A palm-sized quadcopter needs a top cover for its electronics, 300,000 a year. Heights are from the seam where it meets the lower body, positions from the rotors' centre. The body's outline is 32.2 mm wide between 31 mm ahead and 31 mm aft, and tapers to 22 mm wide at 36.9 mm ahead, where the edge bows out by 1.1 mm, and at 36.5 mm aft. Bars 9.6 mm wide and 3.7 mm high, with their top edges bevelled by 0.9 mm, cross both flanks, centred 26.5 mm ahead and aft. The deck offers four 3.0 mm round seats, 10 mm to each side and 15.5 mm ahead and aft, with floors 1.8 mm up and 1.6 mm through holes. The circuit board is 26 mm wide to 13.3 mm ahead and aft, then 16 mm wide to 21 mm; its top lies 3.8 mm up, its connectors reach 5.2 mm and a soft foam pad on it 6.8 mm. Packed propeller blades pass over the cover, 11 mm up within 6 mm of the centreline and 10 mm up further out. A green light facing forward and a red one facing aft must show, an air-pressure sensor inside must feel the outside air, and warm air must get out.

White ABS suits a visible cover that also has to pass light: the green lamp glows through the 1 mm nose wall. The red one gets an 8 x 2.6 mm window at the tail. At this volume I mould it, in a polished cavity.

The sides are facets that lean inward, so they leave the mould easily. A shallow dome joins them and peaks about 10.4 mm above the seam, under the packed blades. Notches in the flanks follow the cross bars with 0.1 to 0.2 mm to spare.

Four bosses hang from the roof into the deck's seats. They are 2.8 mm across at the foot, with 1.1 mm pilots for 1.4 mm thread-forming screws from below, so no screw shows on top. The rear pilots stop 1.4 mm lower than the front ones, because the roof falls toward the tail. Six 1 mm holes let the sensor feel the outside pressure, and two 2 x 5.4 mm slots let warm air out.

The part in CadQuery (millimetres):

```python
"""Canopy. The nose points to -y, and the seam lies at z = 21."""

import math
import cadquery as cq

WALL = 1
DRAFT = 1  # degrees
SLOPE = math.tan(math.radians(DRAFT))
SEAM = 21  # the canopy meets the lower body at this height
GAP = 0.1  # between mouldings that only meet
PIVOT_X, PIVOT_Y = 20.5, 26.5
BEAM_HALF = 2.1
LUG_HALF = 4.8
LUG_PLATE = 1.5
LUG_EDGE = 0.9
FORK_HALF = BEAM_HALF + GAP
HALF_WIDTH = 16.1
PLAN = [(11, -36.9), (HALF_WIDTH, -31), (HALF_WIDTH, 31), (11, 36.5)]
NOSE_BOW = 1.1
BELLY = 10
FACET_TOP = 34
CANOPY = [
    (PLAN[0], (10.8, -36.7, 25.6), (8.2, -30)),
    (PLAN[1], (15.6, -30.8, 25.6), (10.2, -27)),
    ((HALF_WIDTH, -13), (15.8, -13, 27.9), (10.2, -13.5)),
    ((HALF_WIDTH, 4), (14, 4, 26), (5.5, 4)),
    ((HALF_WIDTH, 19), (15.6, 19, 24.8), (7, 19)),
    (PLAN[2], (15.6, 30.8, 23), (4, 26)),
    (PLAN[3], (10.8, 36.2, 23), (2.5, 27)),
]
ROOF_X = (0, 5, 10, 17)
ROOF = [  # y, and the height at each ROOF_X
    (-40, 27.8, 27.6, 27, 25.6),
    (-30, 29.1, 28.9, 28.2, 26.8),
    (-21, 30, 29.8, 29.2, 27.9),
    (-12, 30.8, 30.6, 30, 28.6),
    (-2, 31.3, 31, 29.8, 27),
    (8, 31.3, 31, 29, 25.5),
    (18, 30, 29.6, 27.6, 25),
    (28, 28.4, 28, 26.6, 24.6),
    (39, 26.2, 25.8, 24.8, 23.2),
]
BREATHER_D, BREATHERS = 1, [(0, -8), (0, 1), (3.7, 1), (-3.7, 1), (2.3, 5), (-2.3, 5)]
VENT_AT, VENT_W, VENT_L = (10.8, 20.6), 2, 5.4
TAIL_WINDOW_Y, TAIL_WINDOW = 33.6, (8, 2.6)  # for the red tail light; the green nose light glows through the white wall
PILOT = 1.1
SHELL_SCREWS = [(x, y) for y in (-15.5, 15.5) for x in (-10, 10)]
CANOPY_FOOT = 22.8
CANOPY_BOSS_D, CANOPY_PILOT_TOPS = 2.8, (28.4, 28.4, 27, 27)
LUG_TOP = SEAM + FORK_HALF + LUG_PLATE


def both_sides(half):
    return [*half, *((-x, *rest) for x, *rest in reversed(half))]


def inset(half, by):
    """The right half of an outline with its edges moved inward."""
    chain = [(-half[0][0], half[0][1]), *(p[:2] for p in half), (-half[-1][0], half[-1][1])]
    inward = [cq.Vector(a[1] - b[1], b[0] - a[0]).normalized() for a, b in zip(chain, chain[1:])]
    moved = []
    for (x, y, *z), m, n in zip(half, inward, inward[1:]):
        cross = m.x * n.y - m.y * n.x
        step = ((n.y - m.y) / cross, (m.x - n.x) / cross) if abs(cross) > 1e-6 else (m.x, m.y)
        moved.append((x + by * step[0], y + by * step[1], *z))
    return moved


def ring(half, z=None, bow=NOSE_BOW, rise=0.0):
    """The closed outline at height z, its nose edge bowed forward and upward."""
    points = [cq.Vector(p[0], p[1], p[2] if z is None else z) for p in both_sides(half)]
    middle = cq.Vector(0, points[0].y - bow, points[0].z + rise)
    nose = cq.Edge.makeThreePointArc(points[-1], middle, points[0])
    return cq.Wire.assembleEdges([nose, *(cq.Edge.makeLine(a, b) for a, b in zip(points, points[1:]))])


def tapered(d, z0, z1, at=(0, 0)):
    """A round boss or core pin, d across at z0, that narrows with the draft toward z1."""
    height = abs(z1 - z0)
    way = cq.Vector(0, 0, 1 if z1 > z0 else -1)
    return cq.Workplane(obj=cq.Solid.makeCone(d / 2, d / 2 - SLOPE * height, height, cq.Vector(*at, z0), way))


def pilot(d, mouth, end, at=(0, 0)):
    """A cored hole for a thread-forming screw, d across at half its depth."""
    return tapered(d + SLOPE * abs(end - mouth), mouth, end, at)


def roof(drop):
    sections = []
    for y, *heights in ROOF:
        crown = [cq.Vector(x, y, z - drop) for x, z in zip(ROOF_X, heights)]
        crown = [cq.Vector(-p.x, p.y, p.z) for p in crown[:0:-1]] + crown
        feet = [cq.Vector(p.x, y, BELLY) for p in (crown[-1], crown[0])]
        sections.append(
            cq.Wire.assembleEdges(
                [
                    cq.Edge.makeSpline(crown, parameters=[p.x for p in crown]),
                    cq.Edge.makeLine(crown[-1], feet[0]),
                    cq.Edge.makeLine(*feet),
                    cq.Edge.makeLine(feet[1], crown[0]),
                ]
            )
        )
    return cq.Workplane(obj=cq.Solid.makeLoft(sections))


def canopy_body(wall=0.0):
    """The faceted sides under the domed roof; with a wall, the room inside."""
    seam, eaves, top = zip(*CANOPY)
    eaves = [(x, y, z - 0.4 * wall) for x, y, z in inset(eaves, wall)]
    rings = [
        ring(inset(seam, wall), SEAM, NOSE_BOW),
        ring(eaves, None, NOSE_BOW - GAP, 0.3),
        ring(inset(top, 1.35 * wall), FACET_TOP, NOSE_BOW / 2),
    ]
    return cq.Workplane(obj=cq.Solid.makeLoft(rings, True)).intersect(roof(1.1 * wall))


def canopy_notches():
    """Where the cross bars pass through the canopy's flanks."""
    outline = both_sides(
        [
            (LUG_HALF + 2 * GAP, SEAM - 1),
            (LUG_HALF + GAP, LUG_TOP - LUG_EDGE),
            (LUG_HALF - LUG_EDGE, LUG_TOP + GAP),
        ]
    )
    notch = cq.Workplane("YZ").polyline(outline).close().extrude(PIVOT_X, both=True)
    return notch.translate((0, -PIVOT_Y, 0)).union(notch.translate((0, PIVOT_Y, 0)))


def canopy_bosses():
    """Four screw bosses that hang from the roof."""
    bosses = cq.Workplane()
    for at in SHELL_SCREWS:
        bosses = bosses.union(tapered(CANOPY_BOSS_D + 2 * SLOPE * (FACET_TOP - CANOPY_FOOT), FACET_TOP, CANOPY_FOOT, at))
    bosses = bosses.intersect(roof(WALL / 2))
    for at, top in zip(SHELL_SCREWS, CANOPY_PILOT_TOPS):
        bosses = bosses.cut(pilot(PILOT, CANOPY_FOOT, top, at))
    return bosses


def canopy_openings():
    base = cq.Workplane("XY", origin=(0, 0, SEAM + WALL))
    height = FACET_TOP - SEAM
    breathers = base.pushPoints(BREATHERS).circle(BREATHER_D / 2).extrude(height)
    vents = base.pushPoints(both_sides([VENT_AT])).slot2D(VENT_L, VENT_W, 90).extrude(height)
    window = base.center(0, TAIL_WINDOW_Y).rect(*TAIL_WINDOW).extrude(height).edges("|Z").fillet(WALL / 2)
    return breathers.union(vents).union(window)


canopy = (
    canopy_body()
    .cut(canopy_body(WALL))
    .cut(canopy_notches())
    .cut(canopy_openings())
    .union(canopy_bosses())
)

result = canopy
```
